A serving robot stands on a white dome, and its right flank needs a removable cover. Datum: the dome's axis at floor level, x out to the side.
- The dome is a sphere of radius 248 mm about a point 60 mm high. The cover continues it flush.
- Seen from above, the opening's edge crosses y = 0 at x = 101.4 on a radius of 590.6, then turns outward on radii of 108.6.
- Below, the skirt ends at 104 mm. Its collar, of radius 245.3, rises behind the cover to 138 mm.
- The leg stands at x = 98. Where it meets the dome it reaches 67 mm outward, 66 ahead and 84 behind. It stays in place when the cover comes off sideways.
- Four lugs take 3.5 mm tapping screws: at bearings of ±45° from the side, 45° up, and ±49°, 14° up, from the sphere's centre.
- Indoors, wiped daily, knocked by feet. 200 a year.

The cover has to look like part of the dome and come off past a standing leg. It is vacuum-formed from ABS and ends up 2.5 mm thick. A hollow tool shapes the visible side, so the radius of 248 mm doesn't depend on the sheet's thickness. The tool itself is cut about 0.6% larger, to 249.5 mm, since ABS shrinks as it cools. A tool for the whole dome can form the cover too, which saves one.

Its inner radius is 245.5 mm, so it lies 0.2 mm off the skirt's collar, which backs its lower edge. The seam to the dome is 0.6 mm wide all along, and the lower edge stands 0.6 mm above the skirt.

Round the leg the cover is cut back to leave 1 mm. This notch is open toward the dome, so the cover draws off sideways with the leg in place. The four screw holes are 4 mm for 3.5 mm screws, which leaves some play for the scatter of a formed sheet.

CAD program (build123d, mm):

```python
"""Right side cover. Here x runs to the robot's left, so the cover lies at -x; the front is at -y."""

import math
from functools import cache
from build123d import *

SIDES = (1, -1)  # left (+x), right
FRONT, BACK = -1, 1
WALL = 2.5
DRAFT = 1.5
TAPPING_CLEAR = 4
SKIRT_TOP = 104
DOME_R = 248
DOME_Z = 60
COVER_X, COVER_ARCS, SEAM = 102, ((590, 12.5), (108, 58)), 0.6  # the side covers' seam from above: where it crosses y = 0; each arc's radius and the angle at its end
COVER_SCREWS = ((45, 45), (49, 14))  # bearing from the side and height angle
LEG_HOLE, ANKLE_GAP = 103.9, 1  # in the dome, and between a side cover and its shin
LEG_X = 98
SHIN = ((205, -66, 66, 66, 79, 2.3, 2.2), (270, -67, 67, 66, 84, 2.3, 2.2), (330, -70, 70, 68, 95, 2.3, 2.2), (400, -71, 71, 74, 92, 2.3, 2.2),
        (465, -68, 68, 86, 78, 2.3, 2.2), (515, -64, 64, 94, 68, 2.3, 2.2), (552, -64, 64, 95, 67, 2.3, 2.2))


def sin(degrees):
    return math.sin(math.radians(degrees))


def cos(degrees):
    return math.cos(math.radians(degrees))


def tan(degrees):
    return math.tan(math.radians(degrees))


def polar(r, angle):
    return r * cos(angle), r * sin(angle)


def rounded(corners):
    """A face through corners (x, y) or (x, y, radius)."""
    spots, runs = [Vector(c[:2]) for c in corners], []
    for k, (corner, here) in enumerate(zip(corners, spots)):
        if len(corner) < 3 or not corner[2]:
            runs.append((here,))
            continue
        before, after = (spots[k - 1] - here).normalized(), (spots[(k + 1) % len(spots)] - here).normalized()
        half = before.get_angle(after) / 2
        reach = corner[2] / tan(half)
        runs.append((here + before * reach, here + (before + after).normalized() * (corner[2] / sin(half) - corner[2]), here + after * reach))
    edges = []
    for run, following in zip(runs, runs[1:] + runs[:1]):
        if len(run) > 1:
            edges.append(Edge.make_three_point_arc(*run))
        if (following[0] - run[-1]).length > 1e-6:
            edges.append(Edge.make_line(run[-1], following[0]))
    return upward(edges)


def upward(edges):
    face = Face(Wire(edges))
    return face if face.normal_at().Z > 0 else -face


def arcs(points):
    """A chain of arcs through an odd number of points."""
    return [Edge.make_three_point_arc(*points[k:k + 3]) for k in range(0, len(points) - 2, 2)]


def turned(profile):
    """The half section of a turned piece, from corners (diameter, z) or (diameter, z, chamfer)."""
    spots, out = [Vector(c[0] / 2, c[1]) for c in profile], []
    for k, (corner, here) in enumerate(zip(profile, spots)):
        ways = (spots[k - 1] - here, spots[(k + 1) % len(spots)] - here)
        out += [tuple(here + way.normalized() * corner[2])[:2] for way in ways] if len(corner) > 2 else [tuple(here)[:2]]
    return Plane.XZ * rounded(out)


def drill(places, d, depth, point=False):
    """Holes in the part being built, down from each place."""
    tip = d / 2 / tan(59) * point
    bit = Solid.revolve(turned([(0, 0), (d, 0), (d, -depth), (0, -depth - tip)]), 360, Axis.Z)
    add([place * bit for place in places], mode=Mode.SUBTRACT)


def on_top(points, z):
    return [Pos(x, y, z) for x, y in points]


@cache
def blend(rows):
    """The row at any share of the way through rows, on curves that never overshoot them."""
    rows = [(*r, 0)[:8] for r in rows]
    steps = [math.hypot(b[0] - a[0], max(abs(v - u) for u, v in zip(a[1:5], b[1:5]))) for a, b in zip(rows, rows[1:])]
    rates = [[(v - u) / h for u, v in zip(a, b)] for a, b, h in zip(rows, rows[1:], steps)]
    slopes = [rates[0], *([2 * p * q / (p + q) if p * q > 0 else 0 for p, q in zip(a, b)] for a, b in zip(rates, rates[1:])), rates[-1]]

    def row(share):
        way, k = share * sum(steps), 0
        while k < len(steps) - 1 and way > steps[k]:
            way, k = way - steps[k], k + 1
        t, h = way / steps[k], steps[k]
        return [(1 + 2 * t) * (1 - t) ** 2 * a + t * (1 - t) ** 2 * h * p + t * t * (3 - 2 * t) * b + t * t * (t - 1) * h * q for a, b, p, q in zip(rows[k], rows[k + 1], slopes[k], slopes[k + 1])]

    return row


def skin_spot(rows, side, share, turn):
    """A point of the front or back skin; turn runs from 0 to pi between its two partings."""
    along, low, high, front, back, full_front, full_back, slant = blend(rows)(share)
    deep, n = (back, full_back) if side == BACK else (front, full_front)
    if 0 < turn < math.pi:
        r = (abs(math.cos(turn)) ** n + math.sin(turn) ** n) ** (-1 / n)
        wide, out = r * math.cos(turn), r * math.sin(turn) * deep
    else:
        wide, out = (1, turn * deep) if turn <= 0 else (-1, (math.pi - turn) * deep)
    across = wide * ((high - low) / 2 - tan(DRAFT) * out)
    return (low + high) / 2 + across, side * out, along + slant * across


def under_skin(rows, side, share, turn, wall):
    """The point that lies wall under the skin, the way along the link there, and the outward normal."""
    step = 0.004
    ahead, behind, left, right = (skin_spot(rows, side, share + i * step, turn + j * step) for i, j in ((1, 0), (-1, 0), (0, 1), (0, -1)))
    along = Vector(*(a - b for a, b in zip(ahead, behind)))
    normal = Vector(*(a - b for a, b in zip(left, right))).cross(along).normalized() * side
    return Vector(skin_spot(rows, side, share, turn)) - normal * wall, along, normal


def reaching(rows, side, turn, wall, beyond):
    """Where the line of the skin at turn first passes the test beyond."""
    low, high = 0, 1
    for _ in range(18):
        share = (low + high) / 2
        found = under_skin(rows, side, share, turn, wall)
        low, high = (low, share) if beyond(found[0]) else (share, high)
    return found


DOME_LOW = SKIRT_TOP + SEAM


def on_dome(bearing, rise, r):
    return Pos(0, 0, DOME_Z) * Rot(0, 0, bearing) * Rot(0, 90 - rise, 0) * Pos(0, 0, r)


COVER_SPOTS = [(90 - s * 90 + way * bearing, rise) for s in SIDES for bearing, rise in COVER_SCREWS for way in SIDES]


def ball(r, low):
    """A sphere about the dome's centre, above a height."""
    with BuildPart() as sphere:
        with BuildSketch(Plane.XZ):
            with Locations((0, DOME_Z)):
                Circle(r)
            with Locations((0, low)):
                Rectangle(2 * r, 2 * r, align=Align.MIN, mode=Mode.INTERSECT)
        revolve(axis=Axis.Z)
    return sphere.part.rotate(Axis.Z, 90)


def dome_shell():
    with BuildPart() as shell:
        add(ball(DOME_R, DOME_LOW))
        add(ball(DOME_R - WALL, DOME_LOW - 1), mode=Mode.SUBTRACT)
        drill(on_top([(s * LEG_X, 0) for s in SIDES], DOME_Z + DOME_R), LEG_HOLE, 100)
    return shell.part


def cover_outline(gap=0):
    """The left cover, seen from above."""
    (big, knee), (small, end) = COVER_ARCS
    centre = Vector(COVER_X + big, 0) + Vector(polar(big - small, 180 - knee))
    half = [centre + Vector(polar(small + gap, 180 - angle)) for angle in (knee, (knee + end) / 2, end)]
    seam = [*half[::-1], Vector(COVER_X - gap, 0), *(Vector(p.X, -p.Y) for p in half)]
    corners = [seam[-1], (DOME_R + 30, -DOME_R), (DOME_R + 30, DOME_R), seam[0]]
    return upward(arcs(seam) + [Edge.make_line(a, b) for a, b in zip(corners, corners[1:])])


def shin_foot(gap):
    """The outer half of the left shin where it meets the dome, seen from above."""
    centre = Vector(-LEG_X, 0, DOME_Z)
    front, back = ([reaching(SHIN, side, math.pi * j / 11, -gap, lambda p: (p - centre).length > DOME_R)[0] for j in range(7)] for side in (FRONT, BACK))
    foot = [Vector(LEG_X + p.X, p.Y) for p in front[::-1] + back[1:]]
    return upward(arcs(foot) + [Edge.make_line(foot[-1], foot[0])])


def side_cover_plan():
    """The left cover is cut back round the shin, so that it draws off with the leg in place."""
    return (cover_outline() - shin_foot(ANKLE_GAP)).face()


@cache
def make_left_side_cover():
    with BuildPart() as cover:
        add(dome_shell())
        extrude(side_cover_plan(), amount=DOME_Z + DOME_R, dir=(0, 0, 1), mode=Mode.INTERSECT)
        drill([on_dome(*spot, DOME_R + 1) for spot in COVER_SPOTS[:4]], TAPPING_CLEAR, 5)
    return cover.part


part = make_left_side_cover()
about = Plane.YZ

with BuildPart() as other:
    add(part.mirror(about))

result = other.part
```
